The part connects a force sensor to the holder from which a robotic fish tail hangs, and fixes the tail's heading to within a degree. Zero is the holder's top face. Below it lies a 6.5 mm clamping bore; at -21 mm a 2 mm web crosses it, with a slot 3.3 mm wide, and at -23 mm begins a fork 3 mm wide in the tail's steel tube, with 3.5 mm of straight flank. Above is the sensor's face, 25 mm across, at most 12 mm up. It has a central recess 10 mm wide and 1.5 mm deep, and on an 18 mm circle a 3.03 mm dowel hole, square to the fork, with M3 threads at 60, 180 and 300 degrees from it. Knocks bring 15 N at -160 mm, and the tail 0.33 N m of yaw. Splashes reach it. Ten a year; keep it light.

Nearly every surface is round and on one axis, so it is turned from 6061-T6 bar, which weighs a third of steel.

The stem is 6.35 mm. At the collar the knock gives 15 x 160 = 2,400 N mm, or 95 MPa, well under the alloy's yield near 275.

The stem ends in a milled tang 2.95 mm thick, which passes the web and reaches 3.4 mm into the fork. The play is 0.025 mm at a radius of 3.2 mm, half a degree each way. The tang is 5.8 mm long, so the shoulders stay 0.4 mm off the web.

A 10 mm collar, 3.5 mm high, rests on the holder and leaves room for 3 mm screw heads under the flange. The flange is 4 mm thick, with three 3.4 mm holes. A 9.95 mm spigot centres it in the sensor. The dowel's hole is reamed to 2.99 mm, because it is open below and only its grip holds the pin.

The model, in FreeCAD:

```python
"""Adapter. Joins the holder to the force sensor, and clocks the rod to it by tang and dowel; z = 0 is the collar's face."""

import math

import FreeCAD as App
import Part
from FreeCAD import Vector

ROD_D = 6.35
ROD_LENGTH = 165
ROD_FOOT = 10  # the rod is the tail's steel tube; this and HOLDER_FOOT are heights above the tail's lowest point
ROD_TOP = ROD_FOOT + ROD_LENGTH
FORK_WIDTH = 3
HOLDER_FOOT = 130
HOLDER_HEIGHT = 68
WEB_THICK = 2
HOLDER_TOP = HOLDER_FOOT + HOLDER_HEIGHT
SENSOR_D = 25
SENSOR_PCD, SENSOR_SCREWS = 18, 3
SENSOR_PILOT = 10
DOWEL_D = 3
DOWEL_X = SENSOR_PCD / 2
TANG_THICK, TANG_ENGAGED, TANG_SPARE = FORK_WIDTH - 0.05, 3.4, 0.4  # in the rod's fork; the stem's shoulders stay clear of the holder's web
TANG_LENGTH = TANG_ENGAGED + WEB_THICK + TANG_SPARE
STEM_LENGTH = HOLDER_TOP - ROD_TOP + TANG_ENGAGED
COLLAR_D, COLLAR_HIGH = 10, 3.5
FLANGE_THICK, FLANGE_HOLE = 4, 3.4
DOWEL_HOLE = DOWEL_D - 0.01  # an undersize reamer: the hole is open below, and only its grip holds the m6 dowel
SPIGOT_D, SPIGOT_HIGH = SENSOR_PILOT - 0.05, 1.2
ADAPTER_CHAMFER = 0.3


def sensor_holes():
    angles = [math.pi + 2 * math.pi * k / SENSOR_SCREWS for k in range(SENSOR_SCREWS)]
    return [Vector(SENSOR_PCD / 2 * math.cos(a), SENSOR_PCD / 2 * math.sin(a), 0) for a in angles]


def xz_face(points):
    points = [Vector(x, 0, z) for x, z in points]
    return Part.Face(Part.makePolygon(points + points[:1]))


top = COLLAR_HIGH + FLANGE_THICK
flat, tip = TANG_THICK / 2, -STEM_LENGTH
profile = xz_face([
    (0, tip),
    (ROD_D / 2 - ADAPTER_CHAMFER, tip),
    (ROD_D / 2, tip + ADAPTER_CHAMFER),
    (ROD_D / 2, 0),
    (COLLAR_D / 2, 0),
    (COLLAR_D / 2, COLLAR_HIGH),
    (SENSOR_D / 2 - ADAPTER_CHAMFER, COLLAR_HIGH),
    (SENSOR_D / 2, COLLAR_HIGH + ADAPTER_CHAMFER),
    (SENSOR_D / 2, top - ADAPTER_CHAMFER),
    (SENSOR_D / 2 - ADAPTER_CHAMFER, top),
    (SPIGOT_D / 2, top),
    (SPIGOT_D / 2, top + SPIGOT_HIGH - ADAPTER_CHAMFER),
    (SPIGOT_D / 2 - ADAPTER_CHAMFER, top + SPIGOT_HIGH),
    (0, top + SPIGOT_HIGH),
])
adapter = profile.revolve(Vector(0, 0, 0), Vector(0, 0, 1), 360)

# Each drill starts 1 below the flange and ends 1 above it
drill_base, drill_length = Vector(0, 0, COLLAR_HIGH - 1), FLANGE_THICK + 2
cutters = [Part.makeCylinder(FLANGE_HOLE / 2, drill_length, hole + drill_base) for hole in sensor_holes()]
cutters.append(Part.makeCylinder(DOWEL_HOLE / 2, drill_length, Vector(DOWEL_X, 0, 0) + drill_base))

# The tang, with its lead-in
side = xz_face([
    (flat - ADAPTER_CHAMFER, tip),
    (ROD_D, tip),
    (ROD_D, tip + TANG_LENGTH),
    (flat, tip + TANG_LENGTH),
    (flat, tip + ADAPTER_CHAMFER),
])
side = side.translated(Vector(0, -ROD_D, 0)).extrude(Vector(0, 2 * ROD_D, 0))
cutters += [side, side.mirror(Vector(0, 0, 0), Vector(1, 0, 0))]

result = adapter.cut(cutters)
Part.show(result)
```
